Seven keys on a ceiling unit work through loose metal snap domes, trapped between a thin circuit board and a closed printed film. This layer holds board and film apart and keeps each dome in place.

- Board and film both measure 60 x 30 mm, with 3 mm corners.
- Measured from their centre, keys lie at x = ±22 and ±8.7 mm, y = ±7.4 mm, except at (22, -7.4).
- Domes are 10 mm across and 0.6 mm high at rest. Their crowns should just touch the film, whose keys are embossed 0.35 mm upward.
- Domes must snap freely, without a cushion of trapped air, and dust must stay out.
- The layer must hold both neighbours without screws.
- Dry rooms, finger loads, 300 a year.

The dome's height sets the thickness: 0.6 mm less the film's 0.35 mm leaves 0.25 mm. Polyester sheet with adhesive on both faces gives that thickness and bonds board and film in one step. A laser cuts the outline and all openings, so no die is needed for 300 a year.

Each pocket is 10.3 mm wide, which leaves a 10 mm dome 0.15 mm all round. It stays centred but can spread as it snaps.

A channel 1.5 mm wide joins the pockets of each row, so air from a pressed key moves into its neighbours. No channel reaches the edge, which keeps dust out. The narrowest bonded border, above and below the pockets, is 15 - 7.4 - 5.15 = 2.45 mm.

CAD program (CadQuery, mm):

```python
"""Keypad spacer."""

import cadquery as cq

KEYPAD_W, KEYPAD_L, KEYPAD_CORNER = 60, 30, 3
KEY_SPACER_T = 0.25
DOME_POCKET, VENT_W = 10.3, 1.5  # the air under a key escapes into the other pockets of its row
KEY_OUTER, KEY_INNER, KEY_ROW = 22, 8.7, 7.4
KEYS = [(-KEY_OUTER, KEY_ROW), (-KEY_INNER, KEY_ROW), (-KEY_OUTER, -KEY_ROW), (-KEY_INNER, -KEY_ROW),
        (KEY_INNER, KEY_ROW), (KEY_INNER, -KEY_ROW), (KEY_OUTER, KEY_ROW)]  # presets 1 to 4, left, right, store

spacer = (
    cq.Workplane("XY")
    .rect(KEYPAD_W, KEYPAD_L)
    .extrude(KEY_SPACER_T)
    .edges("|Z")
    .fillet(KEYPAD_CORNER)
)
spacer = spacer.cut(cq.Workplane("XY").pushPoints(KEYS).circle(DOME_POCKET / 2).extrude(KEY_SPACER_T))
for row in (-KEY_ROW, KEY_ROW):
    vent = (
        cq.Workplane("XY")
        .box(KEY_OUTER + max(x for x, y in KEYS if y == row), VENT_W, KEY_SPACER_T, centered=(False, True, False))
        .translate((-KEY_OUTER, row, 0))
    )
    spacer = spacer.cut(vent)

result = spacer
```
